All supplies of a robot arm enter through a window at the back of its base. This part closes the window and holds the connectors and a circuit board. Positions are in mm from the window's centre, to the right and up, seen from inside the base.

- Window 164 × 196 in a flat face 200 wide and 262 high; M5 threads at the corners and side middles of a 180 × 214 rectangle.
- Motor connector at (−22, −34): opening 84 × 36, M4 screws on 103 × 32.
- Three M20 sockets at (60, −34), (60, −74) and (22, −74).
- Two M8 earth bolts at (−55, −78) and (−15, −78).
- Board 150 × 90 inside, centred at (0, 48), with six M3 fixings on three columns 70 apart and two rows 80 apart.
- Dust and water jets outside; a soft seal lies behind the part.
- Needed: 800 a year.

Nearly everything here is a hole in a flat sheet, so the plate is laser-cut from 4 mm mild steel S235 and needs no bend. Steel also gives the earth bolts a sound conducting seat, where serrated washers cut through the paint.

At 198 × 232 mm it overlaps the window by 17 mm at the sides and 18 mm above and below. That leaves a band for the seal and the eight screws, and still fits the face. The corners are rounded by 8 mm.

The connectors fill the lower half and the board the upper, so its fixings stay clear of the cut-outs. Six 4.2 mm holes take pressed standoffs, which leaves no loose nuts behind the board. The motor connector's four M4 threads are cut in the plate itself. The sockets get 20.4 mm holes and the earth bolts 9 mm.

CAD program (CadQuery, mm):

```python
"""Connector plate."""

import cadquery as cq

CLEARANCE = {3: 3.4, 4: 4.5, 5: 5.5, 6: 6.6, 8: 9, 10: 11, 12: 13.5, 16: 18, 20: 22}


def corners(a, b):
    return [(a, b), (-a, b), (-a, -b), (a, -b)]


PLATE_T, PLATE_W, PLATE_H = 4, 198, 232
PLATE_SCREWS = [(u, v) for u in (-90, 0, 90) for v in (-107, 0, 107) if u or v]
BOARD_V = 48
BOARD_HOLES = corners(70, 40) + [(0, 40), (0, -40)]
POWER_AT, POWER_CUT, POWER_SCREWS = (-22, -34), (84, 36), corners(51.5, 16)  # size 16 B bulkhead housing
DATA_AT, MEDIA_AT, AIR_AT, SOCKET_D = (60, -34), (60, -74), (22, -74), 20
EARTH_AT = [(-55, -78), (-15, -78)]

power_opening = (
    cq.Workplane("XY")
    .box(*POWER_CUT, PLATE_T, centered=(True, True, False))
    .edges("|Z")
    .fillet(3)
    .translate((*POWER_AT, 0))
)

result = (
    cq.Workplane("XY")
    .box(PLATE_W, PLATE_H, PLATE_T, centered=(True, True, False))
    .edges("|Z")
    .fillet(8)
    .cut(power_opening)
    .faces(">Z")
    .workplane(origin=(0, 0, PLATE_T))
    .pushPoints(PLATE_SCREWS)
    .hole(CLEARANCE[5])
    .pushPoints([(u, v + BOARD_V) for u, v in BOARD_HOLES])
    .hole(4.2)
    .pushPoints([DATA_AT, MEDIA_AT, AIR_AT])
    .hole(SOCKET_D + 0.4)
    .pushPoints(EARTH_AT)
    .hole(CLEARANCE[8])
    .pushPoints([(u + POWER_AT[0], v + POWER_AT[1]) for u, v in POWER_SCREWS])
    .hole(4)
)
```
